- Part of a friction hinge that holds the opened tray of a wafer cassette stage, so that staff have both hands free. It rubs on a fixed stainless steel washer, Ø16 mm, while it turns with the hinge pivot through 35°.
- Datum: the steel washer's face, on the hinge axis. From 0.7 mm beyond it the pivot is Ø8 mm with two flats 6 mm apart.
- Disc springs, 8.2 mm bore and Ø16 mm outside, press on the far side; the first bears with its rim.
- At 790 N of spring force and a friction value of 0.2, this face must give at least 1.05 N m. The hinge may later be set for 1.25 N m here.
- No torque may reach the springs or the nut behind them.
- The tray's floor lies 8.5 mm from the axis.
- Runs dry, in filtered air. Yearly need: 150.

This washer turns spring force into a steady holding torque and hands it to the pivot. Phosphor bronze runs dry on stainless steel without seizing. Friction face and relief are turned from bar, the back is faced to thickness, and the drilled hole is milled out to fit the flats. It is blackened last.

- **Rubbing ring, Ø11 to Ø16 mm:** a relief 0.5 mm deep keeps the middle clear. The mean radius is 6.75 mm, so 0.2 x 790 N x 6.75 mm = 1.07 N m. Spread evenly over the whole face, the force would act at about 6.15 mm and give only 0.97 N m. The first spring's rim presses right over this ring.
- **Hole, 6.03 x 8.1 mm:** it slides along the flats, so the springs can follow wear. Its R1.3 corners leave 5.5 mm of straight flank for flats 5.3 mm wide.
- **Thickness, 2.5 mm:** 1.8 mm of it bears on the flats, whose edges take 1.25 N m / 5.3 mm = 236 N.

The part in OpenSCAD (millimetres):

```openscad
// Friction washer. The outer friction face. It slides on the pivot's flats and turns with the tray, so no torque reaches springs or nut.

$fn = 96;

PIVOT_D = 6;
PIVOT_PLAY = 0.03;
FRICTION_D = 16;
FRICTION_BORE = 11;
FRICTION_RELIEF = 0.5;
FRICTION_WASHER_T = 2.5;
KEYHOLE_L = 8.1;
KEYHOLE_R = 1.3;
eps = 0.01;

module rounded_rectangle(w, l, r) {
    offset(r = r)
        square([w - 2 * r, l - 2 * r], center = true);
}

module blind_hole(d, depth) {
    translate([0, 0, -depth])
        cylinder(d = d, h = depth + eps);
}

module washer() {
    difference() {
        linear_extrude(FRICTION_WASHER_T)
            difference() {
                circle(d = FRICTION_D);
                rounded_rectangle(PIVOT_D + PIVOT_PLAY, KEYHOLE_L, KEYHOLE_R);
            }
        rotate([180, 0, 0])
            blind_hole(FRICTION_BORE, FRICTION_RELIEF);
    }
}

washer();
```
